After every stop, the user presses this key on top of a mower to let it run again. Heights count from the console's top, at the switch's axis. The sealed switch's plunger stands 9 mm high at rest and can go down 3.5 mm. Two guide bores, 7.65 mm across at their lower end, lie 4 mm ahead and 22 mm to each side, and reach down to −17 mm. Round each stands a coil spring, 9.6 mm across and 9 mm long when fitted. A trim plate 1.6 mm thick covers the console and must stop the key after 2.5 mm. A printed film ends 16 mm ahead, and the console's top ends 15 mm behind. Rain, sun and gloved fingers; 30,000 a year.

The key must be found by touch and go down evenly wherever it is pressed. It is a hollow wedge of 26 × 69 mm with 2 mm walls, in ASA for the sun. Its front is steep, its narrow crest stands at 16 mm, and the top falls to the rear at 23°.

Two posts, 7.3 mm across at the foot, run down through the guides to −27 mm. They stand 44 mm apart, but that doesn't keep a press at one end from jamming the key; the length of the guides does. A finger 30 mm off the middle would load 17 mm guides, above and below, with 30 / 17 = 1.76 times its force; at a friction of 0.3, 2 × 0.3 × 1.76 = 1.06 times the press would then hold the key back. Over 27 mm it is 2 × 0.3 × 30 / 27 = 0.67 times, which leaves a third of the press for the springs and the switch. The console's designer is asked to take the guides 10 mm lower, from −17 to −27 mm, with the bores 7.65 mm across at their new lower end. The key needs these longer guides: in the short ones its springs would lift it 4 mm too far, and it could be pulled up by 10 mm. A screw and washer under each post end the way back up.

The rim stands at 4.1 mm and meets the trim plate after 2.5 mm. A hard push therefore ends on the rim and not in the switch.

Thin ribs inside end at 9 mm. Two seat the springs and one presses the plunger; being thinner than the wall, they leave hardly a sink mark on top. All of it draws straight out of the mould.

The model, in build123d:

```python
"""Start key. Pressed, its rim meets the trim. Washers under its two posts end its way back.

X runs to the rear and Z up, from the ground under the middle of the mower's drive axle.
The console's top lies at z = 290, and the switch's axis at x = -26, y = 0.
"""

import math
from build123d import *

MID = (3.5, 13, 2.8, 3.9, 7.4)
LEAST_DRAFT = 0.6
SPRING_FROM = 40
SPRING_TO = 92
PANEL_Z = 290
TRIM_T = 1.6
TAB_X, TAB_L, TAB_W, TAB_Z, TAB_FLAT, TAB_SLOPE = -26, 26, 69, 306, 5, 23  # the raised wedge is the start key
START_WALL, START_TRAVEL, START_X, START_PITCH, START_GUIDE, START_SEAT = 2, 2.5, -30, 44, 263, 299  # guides 27 long keep a press at one end from jamming the key


def tan(degrees):
    return math.tan(math.radians(degrees))


def rect(length, width, r=0, x=0, y=0):
    return [(x + a * length / 2, y + b * width / 2, r) for a, b in ((-1, -1), (1, -1), (1, 1), (-1, 1))]


SPRINGS = {  # outside, wire, fitted length, free length, active coils, ends
    "centring": (13, 1.2, SPRING_TO - SPRING_FROM, 43, 22, "hooks"),
    "button": (11, 0.8, 20, 28, 5, "closed"),
    "key": (9.6, 0.6, START_SEAT - PANEL_Z, 13, 3, "closed"),
}
START_POSTS = [(START_X, s * START_PITCH / 2) for s in (1, -1)]
START_OUTLINE = rect(TAB_L, TAB_W, 4, TAB_X)


def section(corners, inset=0.0, z=0.0):
    """A sketch at height z: a polygon with round corners, moved inward by inset."""
    p = [Vector(c[0], c[1], z) for c in corners]
    hand = math.copysign(1, sum(a.X * b.Y - b.X * a.Y for a, b in zip(p, p[1:] + p[:1])))
    edges, ends = [], []
    for k, corner in enumerate(corners):
        a, b = (p[k] - p[k - 1]).normalized(), (p[(k + 1) % len(p)] - p[k]).normalized()
        at = p[k] + Vector(-a.Y - b.Y, a.X + b.X) * (hand * inset / (1 + a.dot(b)))
        r = max(corner[2] - inset * hand * math.copysign(1, a.cross(b).Z), 0.3) if len(corner) > 2 and corner[2] else 0
        half_turn = math.acos(a.dot(b)) / 2
        ends.append((at - a * r * math.tan(half_turn), at + (b - a).normalized() * r * (1 / math.cos(half_turn) - 1), at + b * r * math.tan(half_turn)))
    for (start, mid, end), following in zip(ends, ends[1:] + ends[:1]):
        if (end - start).length:
            edges.append(Edge.make_three_point_arc(start, mid, end))
        edges.append(Edge.make_line(end, following[0]))
    return Face(Wire(edges))


def prism(corners, z0, z1, inset=0.0, draft=1.0):
    """A sketch extruded from z0 to z1, narrowing by its draft on the way."""
    if not draft:
        return Solid.extrude(section(corners, inset, z0), (0, 0, z1 - z0))
    return Solid.make_loft([section(corners, inset, z0).outer_wire(), section(corners, inset + abs(z1 - z0) * tan(draft), z1).outer_wire()], True)


def peg(d, z0, z1, draft=0.0):
    """A round boss or hole that is d across at z0 and narrows toward z1."""
    plane, high = Plane((0, 0, z0), (1, 0, 0), (0, 0, z1 - z0)), abs(z1 - z0)
    return Solid.make_cone(d / 2, d / 2 - high * tan(draft), high, plane) if draft else Solid.make_cylinder(d / 2, high, plane)


def side_view(corners, half_width):
    """A sketch (x, z) extruded to both sides."""
    return Plane.XZ * prism(corners, -half_width, half_width, draft=0)


def cut(*tools):
    add(tools, mode=Mode.SUBTRACT)


def pilot(screw, mouth, floor):
    """The hole that a screw cuts its thread in."""
    return peg(screw[2] + 0.1, mouth, floor, LEAST_DRAFT)


def at_each(spots, shape):
    return [(spot if isinstance(spot, Location) else Pos(*spot)) * shape for spot in spots]


def start_form(inset, low, drop=0.0):
    """A steep front and a narrow crest, from which the top falls to the rear."""
    front, crest = TAB_X - TAB_L / 2, TAB_Z - inset - drop
    knee = front + TAB_FLAT - inset * tan(TAB_SLOPE / 2)
    profile = [(front - 1, low - 1), (front - 1, crest), (knee, crest, 4), (knee + TAB_L, crest - TAB_L * tan(TAB_SLOPE)), (knee + TAB_L, low - 3)]
    return prism(START_OUTLINE, low, TAB_Z, inset, 6) & side_view(profile, TAB_W)


foot = PANEL_Z + TRIM_T + START_TRAVEL
seats = [prism(rect(1.4, span, 0, *spot), START_SEAT, TAB_Z, draft=-1) for spot, span in (*[(post, SPRINGS["key"][0]) for post in START_POSTS], ((TAB_X, 0), 6))]
with BuildPart() as key:
    add(start_form(0, foot))
    cut(start_form(START_WALL, foot))
    posts = at_each(START_POSTS, peg(MID[4] - 0.1, START_GUIDE, TAB_Z, -0.5))
    add([part & (start_form(START_WALL / 2, foot) + prism(START_OUTLINE, foot, START_GUIDE)) for part in posts + seats])  # ribs seat the springs and press the switch
    cut(*at_each(START_POSTS, pilot(MID, START_GUIDE, START_SEAT + 2.4)))

result = key.part
```
